- Hatch cover on the turning column of a robot arm. Through the hatch a fitter reaches the screws of the first joint, its stop pin and the cable bush.
- The hatch lies in a roof that slopes 27°. Datum: its centre, x up the slope.
- Opening 142×84, in a milled recess 168×110 with 14 mm corner radii.
- M4 threads at (±77,±26) and (±29,±47.5).
- A rubber gasket, 0.8 mm thick when squeezed, lies under the cover.
- Coolant runs down the roof; IP54.
- 200 V motor leads run under the cover. It is earthed through its screws alone, whose threads in the column are free of paint.
- 300 a year.

Water runs over this cover, so it has to press its gasket evenly all round. The eight screws stand at most 58 mm apart, and a flat 2 mm sheet of 5052 aluminium bridges that without ribs or a folded edge.

The outline is 165 × 107 mm with 12.5 mm corners. That leaves the same 1.5 mm gap to the recess on the straights and round the corners, and 11.5 mm of overlap on every side of the opening. The holes are 4.5 mm and keep at least 5.5 mm from their centres to the edge. Laser cutting makes it without a tool; it is then deburred and painted, and weighs about 95 g. A 9 mm round at each hole is masked from paint on the outer face, so that the screw heads, 7.6 mm across and with 0.25 mm of play to each side, sit on bare metal and earth the cover.

The model, in CadQuery:

```python
"""Turret lid."""

import cadquery as cq

CLEAR = {3: 3.4, 4: 4.5, 5: 5.5, 6: 6.6, 8: 9, 10: 11}


def mirrored(points):
    return [*points, *[(-x, y) for x, y in points if x]]


LID_T = 2
HATCH_L = 142
HATCH_W = 84
HATCH_RIM = 11.5
HATCH_SCREWS = mirrored([(x, s * y) for x, y in ((77, 26), (29, 47.5)) for s in (-1, 1)])

HATCH_LID = (HATCH_L + 2 * HATCH_RIM, HATCH_W + 2 * HATCH_RIM, 12.5)

w, h, r = HATCH_LID

result = (
    cq.Workplane("XY")
    .rect(w, h)
    .extrude(LID_T)
    .edges("|Z")
    .fillet(r)
    .faces(">Z")
    .workplane(origin=(0, 0, LID_T))
    .pushPoints(HATCH_SCREWS)
    .hole(CLEAR[4])
)
```
